A small ball bearing, 12 × 24 × 6 mm, sits flush in the face of a 12 mm aluminium plate and must not creep out. Its shaft carries a spur gear, so there is no steady thrust, only shaking and the push of assembly.

Space is short. With the shaft as origin and u, v in the plate's face: a casting wall stands at u = -8, another at v = 29. The shaft's own gear, 22 mm across, starts 6 mm above the face. A second gear, 36 mm across and centred at u = 27, v = 0, starts 7.5 mm above it; its 25 mm nut comes within 1.5 mm. The bearing's inner ring turns inside 8 mm radius and mustn't be touched. The plate can be tapped 6 mm deep where v is between 14 and 25. Everything runs in oil mist. Each robot has one such bearing; we build 1,500.

With no thrust to carry, the bearing needs holding on one side only. A flat tongue of S355 does that. It lies between v = 6.5 and 22 and covers the outer ring's rim by about 1.5 mm at the middle, staying over 2 mm away from the inner ring.

Height decides the rest. The plate is 3 mm thick and an M3 head is 3 mm high, 6 mm in all, which is where the first gear starts. So the two screws are kept out of its way, at v = 17: their heads come no nearer than 14 mm to the shaft, and the gear's teeth end at 11 mm. The second gear passes 4.5 mm above the plate's near corner, and its nut misses that corner by about 3 mm.

The edge at u = -7 leaves 1 mm to the wall. Laser cutting gives the odd outline at no extra work, and tumbling rounds the edges. In oil it can stay bare.

The part in build123d (millimetres):

```python
"""Bearing retainer."""

import math
from typing import NamedTuple
from build123d import *

class Land(NamedTuple):
    """A milled flat: all that stands over the level is taken off between the limits u and v."""
    name: str
    side: str
    level: float
    u: tuple
    v: tuple
    corner: float = 25
    over: float = 7


class Seat(NamedTuple):
    """A round pocket or bore. With fit it is H7 and has a lead-in; cored is its size as cast."""
    name: str
    side: str
    level: float
    d: float
    depth: float
    at: list = [(0, 0)]
    cored: float = 0
    fit: bool = False


class Pocket(NamedTuple):
    """A milled recess inside an outline, from a level down."""
    name: str
    side: str
    level: float
    corners: list
    depth: float


class Holes(NamedTuple):
    """Drilled holes, tapped as deep as thread, or reamed, or under a counterbore of diameter head that starts at over."""
    name: str
    side: str
    level: float
    at: list
    d: float
    depth: float
    thread: float = 0
    head: float = 0
    over: float = 0
    ream: bool = False
    fine: float = 0

    @property
    def pitch(self):
        return self.fine or PITCH[self.d]

    @property
    def drill(self):
        return round(self.d - self.pitch + 0.01, 1) if self.thread else self.d


class Panel(NamedTuple):
    """A flat of a sheet piece. Holes and taps are (u, v, d); a flange is (from, to, angle, Panel), with this flat on its right."""
    corners: list
    holes: list = []
    taps: list = []
    windows: list = []
    flanges: list = []
    relief: bool = False
    nuts: list = []  # M5 self-clinching


def grid(us, vs):
    return [(u, v) for u in us for v in vs]


def oblong(u0, u1, v0, v1, r=0):
    return [(u0, v0, r), (u1, v0, r), (u1, v1, r), (u0, v1, r)]


def sized(points, d):
    return [(*p, d) for p in points]


LEAD_IN = 0.5
PITCH = {3: 0.5, 4: 0.7, 5: 0.8, 6: 1, 8: 1.25, 10: 1.5, 12: 1.75, 16: 2}
CLINCH = (6.4, 0.9, 8.7, 2)  # M5 self-clinching nut: shank, its length, body, its height
RETAINER_T, RETAINER_SCREWS = 3, grid((-2, 8), (17,))  # it keeps the drive shaft's bearing in the gear plate
RETAINER_FLAT = Panel([(-7, 8, 1), (-3, 10.5, 4), (3, 10.5, 4), (9, 6.5, 1), (13, 6.5, 1), (13, 22, 4), (-7, 22, 4)], holes=sized(RETAINER_SCREWS, 3.4))


def spot(side, level, at=(0, 0)):
    """A place on a face that looks toward side; its z points out of the piece."""
    k = "XYZ".index(side[1])
    normal = [(1 if side[0] == "+" else -1) * (i == k) for i in range(3)]
    return Plane((*at[:k], level, *at[k:]), (0, 1, 0) if k == 0 else (1, 0, 0), tuple(normal)).location


def spots(cut):
    return [spot(cut.side, cut.level, at) for at in cut.at]


def shape(corners, inset=0):
    """A sketch through corners (u, v) or (u, v, radius); one corner alone is a circle."""
    if len(corners) == 1:
        return Face(Wire.make_circle(corners[0][2] - inset, Plane((*corners[0][:2], 0))))
    points = [c[:2] for c in corners]
    clockwise = sum(a[0] * b[1] - a[1] * b[0] for a, b in zip(points, points[1:] + points[:1])) < 0
    face = Face(Wire.make_polygon(points[::-1] if clockwise else points))
    for r in sorted({c[2] for c in corners if len(c) == 3 and c[2]}):
        face = face.fillet_2d(r, [p for p in face.vertices() if any(c[2:] == (r,) and math.dist(c[:2], (p.X, p.Y)) < 0.001 for c in corners)])
    return Face(face.outer_wire().offset_2d(-inset, Kind.INTERSECTION)) if inset else face


def prism(corners, axis, low, high, mode=Mode.ADD):
    """Extrudes an outline, given in the other two coordinates, from low to high along an axis."""
    plane = {"X": Plane.YZ.offset(low), "Y": Plane.XZ.offset(-high), "Z": Plane.XY.offset(low)}[axis]
    extrude(plane * shape(corners), high - low, dir=plane.z_dir, mode=mode)


def spun(points):
    """A solid of revolution about z through (radius, z)."""
    return Solid.revolve(Plane.XZ * shape([p for k, p in enumerate(points) if p != points[k - 1]]), 360, Axis.Z)


def cutter(cut):
    """What one seat or hole takes away."""
    r = cut.d / 2
    if isinstance(cut, Seat):
        lead = LEAD_IN * cut.fit
        return spun([(0, 0), (r + lead, 0), (r, -lead), (r, -cut.depth), (0, -cut.depth)])
    head = [(0, cut.over), (cut.head / 2, cut.over), (cut.head / 2, 0)] if cut.head else [(0, 0)]
    thread = [(r, -cut.thread), (cut.drill / 2, -cut.thread)] if cut.thread else []
    return spun([*head, (r, 0), *thread, (cut.drill / 2, -cut.depth), (0, -cut.depth - 0.3 * cut.drill)])


def machine(cuts):
    """Takes lands, seats and holes out of the part that is being built."""
    for cut in (c for c in cuts if isinstance(c, Land)):
        beyond = cut.level + (cut.over + 1) * (1 if cut.side[0] == "+" else -1)
        prism(oblong(*cut.u, *cut.v, cut.corner), cut.side[1], *sorted((cut.level, beyond)), Mode.SUBTRACT)
    for cut in (c for c in cuts if isinstance(c, Pocket)):
        out = 1 if cut.side[0] == "+" else -1
        prism(cut.corners, cut.side[1], *sorted((cut.level + out, cut.level - out * cut.depth)), Mode.SUBTRACT)
    for kind in (Seat, Holes):
        tools = [place * cutter(cut) for cut in cuts if isinstance(cut, kind) for place in spots(cut)]
        if tools:
            add(tools, mode=Mode.SUBTRACT)


def edge_place(flange):
    (u0, v0), (u1, v1) = flange[:2]
    return Pos(u0, v0) * Rot(0, 0, math.degrees(math.atan2(v1 - v0, u1 - u0)))


def leg_place(flange, t):
    """Where a flange's flat lies, after a bend with an inside radius of one thickness."""
    pivot = 2 * t if flange[2] > 0 else -t
    return edge_place(flange) * Pos(0, 0, pivot) * Rot(flange[2], 0, 0) * Pos(0, 0, -pivot)


def flat(panel, t):
    """The sketch of one flat, with its holes, windows and bend reliefs."""
    openings = [shape(corners) for corners in panel.windows + [[(u, v, d / 2)] for u, v, d in panel.holes + panel.taps + sized(panel.nuts, CLINCH[0])]]
    for flange in panel.flanges * panel.relief:
        w = math.dist(*flange[:2])
        openings.append(edge_place(flange) * shape([(-t, -t), (0, -t), (0, 0), (w, 0), (w, -t), (w + t, -t), (w + t, 12), (-t, 12)]))
    return shape(panel.corners) - openings if openings else shape(panel.corners)


def fold(panel, t, place=Location()):
    """Adds a flat, its bends and its flanges to the part that is being built."""
    extrude(place * flat(panel, t), t, dir=Plane(place).z_dir)
    for flange in panel.flanges:
        edge, up = Plane(place * edge_place(flange)), flange[2] > 0
        section = edge.location * (Plane.XZ * shape(oblong(0, math.dist(*flange[:2]), 0, t)))
        revolve(section, Axis(edge.from_local_coords((0, 0, 2 * t if up else -t)), edge.x_dir if up else -edge.x_dir), abs(flange[2]))
        fold(flange[3], t, place * leg_place(flange, t))


def sheet_piece(panel, t, *cuts):
    with BuildPart() as piece:
        fold(panel, t)
        machine(cuts)
    return piece.part


result = sheet_piece(RETAINER_FLAT, RETAINER_T)
```
